The rotor of a small alternator turns at 3,600 rpm. Its laminated core is H-shaped, and we need an insulating end piece for each end: two per rotor, 100,000 a year, one design for both.

Measure from the shaft axis and the core's end face. The core is 71.2 mm across. Its waist, round which two coils are wound, is 31 mm thick and reaches 22.5 mm along the pole axis each way. Each coil lies from 12.5 to 22.5 mm along that axis and builds 11 mm high over the ends. About 35 g of each coil's wire lies at each end. Two 4 mm holes in the core, 28 mm out on the pole axis, are free for location. The shaft is 22 mm across at one end of the core and about 20 mm at the other, and there is 20 mm of room along it.

One end also houses a diode (4.6 mm across, 8 mm long) and a varistor (8 mm disc, 4 mm thick) for each coil, potted in place. The windings run hot.

The piece has to keep wire off sharp steel, hold the end turns against spin and house four small parts. I mould it in PA6-GF30, which insulates and stays stiff when warm.

A 3 mm floor covers the waist with 0.25 mm to spare each side, and its edges are rounded 2.5 mm so that the wire bends gently. Cheeks 15 mm high stand on both sides of each coil, 1 mm above the finished winding. The outer cheek takes the spin load: 0.035 x 377² x 0.0175 = 87 N. Acting 5.5 mm above the floor on a wall 2.5 mm thick, joined to the floor over 31.5 mm, that bends it at about 15 MPa.

Between the inner cheeks two pockets, 12 mm deep, take a diode and a varistor each; at the other end of the core they stay empty. Two 3.9 mm pegs enter the core's holes and fix the angle. The shaft passes through a hole that narrows from 22.5 to 22.2 mm. Walls have 0.6 degrees of draft and there are no undercuts, so a plain two-part mould will do.

CAD program (CadQuery, mm):

```python
"""Rotor bobbin. One on each end of the core: its shoulders round the corners for the wire, its cheeks hold the end turns, and its pockets the diodes and varistors."""

import math

import cadquery as cq

NECK_D = 22
POLE_WAIST = 31
POLE_SHOE = 22.5
COIL_FROM = 12.5
LINER, BOBBIN_T, BOBBIN_H, BOBBIN_WALL, PEG_X, PEG_D = 0.25, 3, 15, 1.5, 28, 4
POCKET_Y = 18
DRAFT = 0.6


def slab(length, width, corner, height, draft=0):
    """A rounded rectangle, extruded up from z = 0, narrowing by its draft."""
    outline = cq.Sketch().rect(length, width).vertices().fillet(corner)
    return cq.Workplane("XY").placeSketch(outline).extrude(height, taper=draft)


def pocket_outline(z):
    """The pocket on the +y side at height z, narrowing towards its floor."""
    inset = (BOBBIN_H - z) * math.tan(math.radians(DRAFT))
    length = POCKET_Y + 0.15 - inset
    return (
        cq.Sketch()
        .push([(0, length / 2)])
        .rect(2 * COIL_FROM - 4 - 2 * inset, length)
        .reset()
        .circle(NECK_D / 2 + BOBBIN_WALL + inset, mode="s")
        .reset()
        .vertices()
        .fillet(1 - inset)
        .reset()
        .moved(cq.Location(cq.Vector(0, 0, z)))
    )


body = (
    cq.Workplane("XY")
    .box(2 * (POLE_SHOE + 1), POLE_WAIST + 2 * LINER, BOBBIN_T, centered=(True, True, False))
    .edges("|X and >Z")
    .fillet(BOBBIN_T - 0.5)
)

outer_cheek = slab(2.5, 48, 1, BOBBIN_H, DRAFT)
inner_cheek = slab(2, 50, 0.8, BOBBIN_H, DRAFT)
for side in (1, -1):
    body = body.union(outer_cheek.translate((side * (POLE_SHOE + 1.25), 0, 0)))
    body = body.union(inner_cheek.translate((side * (COIL_FROM - 1), 0, 0)))
body = body.union(
    slab(2 * COIL_FROM - 1, 2 * (POCKET_Y + BOBBIN_WALL + 0.3), 1, BOBBIN_H, DRAFT)
)

pocket = (
    cq.Workplane("XY")
    .placeSketch(pocket_outline(BOBBIN_T), pocket_outline(BOBBIN_H))
    .loft(ruled=True)
)
body = body.cut(pocket).cut(pocket.mirror("XZ"))

pad = slab(9, 10, 2, BOBBIN_T)
peg = cq.Workplane("XY").circle((PEG_D - 0.1) / 2).extrude(-3)
for side in (1, -1):
    body = body.union(pad.translate((side * PEG_X, 0, 0)))
    body = body.union(peg.translate((side * PEG_X, 0, 0)))

neck_r = (NECK_D + 0.5) / 2
neck = cq.Solid.makeCone(
    neck_r - BOBBIN_H * math.tan(math.radians(DRAFT)), neck_r, BOBBIN_H
)
result = body.cut(cq.Workplane(obj=neck))
```
